The lid of a small vacuum chamber is a box of five screwed plates, lifted by hand. This is its right wall. Measure back and up from the lower front corner of its outer face.

- Front and rear walls, 15 thick, butt against its inner face, flush with its ends. They have M6 threads 7.5 and 302.5 back, at 10, 55 and 100 up.
- The top plate rests on it 110 up, held by M6 screws 35, 115, 195 and 275 back, 7.5 in from the outer face.
- Its lower edge closes on an 8 mm seal cord and, under vacuum, lands on the chamber's rim. The cord's groove runs from 2.2 to 12.8 in from the outer face.
- A gas spring pushes with 150 N on a ball 33 outside the face. Its block, 18 high, has M4 screws 253 and 281 back, 84 up.
- Inside: −95 kPa and solvent vapour. No screw may open a leak.
- 100 a year.

Thickness is settled at the lower edge. The seal's groove ends 12.8 mm in, so a 12 mm wall would stop over it. At 15 mm the wall covers the groove and lands on 2.2 mm of rim on either side.

It is a flat plate, 310 × 110, milled from 6061 and black anodised. A lid cast in one piece would need a pattern, which 100 a year don't justify, and steel would be nearly three times as heavy to lift.

- Taken as a strip between the end walls, with no help from the top plate, it sees 0.095 × 295² / 8 / (15² / 6) = 28 MPa.
- Six counterbores, 8 deep, sink the M6 heads below the face.
- The gas spring tips its block with 150 × 33 = 4,950 N·mm. Over half the block's height that is 550 N, shared by two M4 screws.
- Their threads are blind, with about 3 mm of metal left behind the drill's point, so they can't leak.

CAD program (CadQuery, mm):

```python
"""Lid right."""

from math import radians, tan
import cadquery as cq

SIDES = (1, -1)  # back, front
PITCH = {3: 0.5, 4: 0.7, 5: 0.8, 6: 1, 8: 1.25}
CLEARANCE = {3: 3.4, 4: 4.5, 5: 5.5, 6: 6.6, 8: 9}
COUNTERBORE = {3: 6.5, 4: 8, 5: 10, 6: 11, 8: 15}
DRILL_POINT = 140
DEPTH = 310
WALL = 15
EDGE = 0.5
WALL_SINK = 8
PLATE_THREAD = 12.5
SIDE_SCREW_Y = (35, 115, 195, 275)
LID_WALL_H = 110
LID_SCREW_Z = (10, LID_WALL_H / 2, LID_WALL_H - 10)
BLOCK_PITCH = 28
STRUT_HIGH = (267, 84)


def tapped(d, depth):
    """Blind threads, drilled three pitches deeper."""
    r = round(d - PITCH[d], 1) / 2
    drill_depth = depth + 3 * PITCH[d]
    tip = drill_depth + r / tan(radians(DRILL_POINT / 2))
    return (
        cq.Workplane("XZ")
        .polyline([(0, 0), (d / 2, 0), (d / 2, -depth), (r, -depth), (r, -drill_depth), (0, -tip)])
        .close()
        .revolve(360, (0, 0, 0), (0, 1, 0))
        .val()
    )


plate_thread = tapped(6, PLATE_THREAD)
strut_thread = tapped(4, 9)

# A side wall of the lid; its outer face is x = 0.
result = (
    cq.Workplane("XY")
    .box(WALL, DEPTH, LID_WALL_H, centered=False)
    .translate((-WALL, 0, 0))
    .edges("|Z")
    .chamfer(EDGE)
    .copyWorkplane(cq.Workplane("YZ"))
    .pushPoints([(y, z) for y in (WALL / 2, DEPTH - WALL / 2) for z in LID_SCREW_Z])
    .cboreHole(CLEARANCE[6], COUNTERBORE[6], WALL_SINK)
    .copyWorkplane(cq.Workplane("XY", origin=(-WALL / 2, 0, LID_WALL_H)))
    .pushPoints([(0, y) for y in SIDE_SCREW_Y])
    .eachpoint(lambda loc: plate_thread.moved(loc), useLocalCoordinates=True, combine="cut")
    .copyWorkplane(cq.Workplane("YZ"))
    .pushPoints([(STRUT_HIGH[0] + s * BLOCK_PITCH / 2, STRUT_HIGH[1]) for s in SIDES])
    .eachpoint(lambda loc: strut_thread.moved(loc), useLocalCoordinates=True, combine="cut")
)
```
